A small camera swivels on an 11 mm ball and is trimmed by hand. A rubber pad presses the ball up into a plastic socket; this part supports the pad.

Measured from the ball's centre, y to the rear, z up:
- Two plastic bosses, 4.4 mm across, end at z = −8.1, at y = ±10. Each has a 1.6 mm pilot hole, 5 mm deep.
- The pad is 9 mm across and 4 mm thick, centred under the ball. The ball has a hole from below, whose rim lies at z = −5.1. This rim must sink 1 mm into the pad, which needs the pad's underside at z = −8.1.
- Estimated thrust on the pad: 30 N, held for years.
- Free room: x ±12, y ±18, down to z = −15.
- It must come off with a screwdriver when a pad wears.

One per camera, 3,000 a year.

The pad's underside and both boss ends share one level, so the clamp is a flat bar across them, with no step to form. Plastic would creep under a thrust that lasts for years, and the pad would slowly lose its squeeze. I choose stainless steel, 1.5 mm thick, cut by laser and tumbled smooth.

The bar is 27 × 11 mm. That gives the 9 mm pad a full seat with 1 mm to spare at each side, and leaves 2.4 mm of steel beyond each hole. Holes of 2.2 mm at y = ±10 pass 2 mm tapping screws.

Between the screws, 30 N in the middle of 20 mm gives 30 × 20 / 4 = 150 N mm. Over 4.1 mm³ that is 36 MPa, and the bar bends about 0.01 mm. The pad's 1 mm squeeze is therefore set by the bosses, not by how hard someone turns the screws.

The part in build123d (millimetres):

```python
"""Ball clamp. z = 0 is its underside, 9.6 below the ball's centre; its top, z = 1.5, meets the pad and the bosses."""

from build123d import *

CUT = Mode.SUBTRACT
M2_CLEAR = 2.2
SHEET_T = 1.5
WAY = (8, 14, 3)
CLAMP_Y = 10
CLAMP_L = 27
CLAMP_W = 11
length = CLAMP_W
width = CLAMP_L
radius = 3
thickness = SHEET_T
holes = [(M2_CLEAR, 0, s * CLAMP_Y) for s in (1, -1)]
ways = ()

with BuildPart() as part:
    with BuildSketch():
        RectangleRounded(length, width, radius)
        for d, x, y in holes:
            with Locations((x, y)):
                Circle(d / 2, mode=CUT)
        for at in ways:
            with Locations(at):
                RectangleRounded(*WAY, mode=CUT)
    extrude(amount=thickness)

result = part.part
```
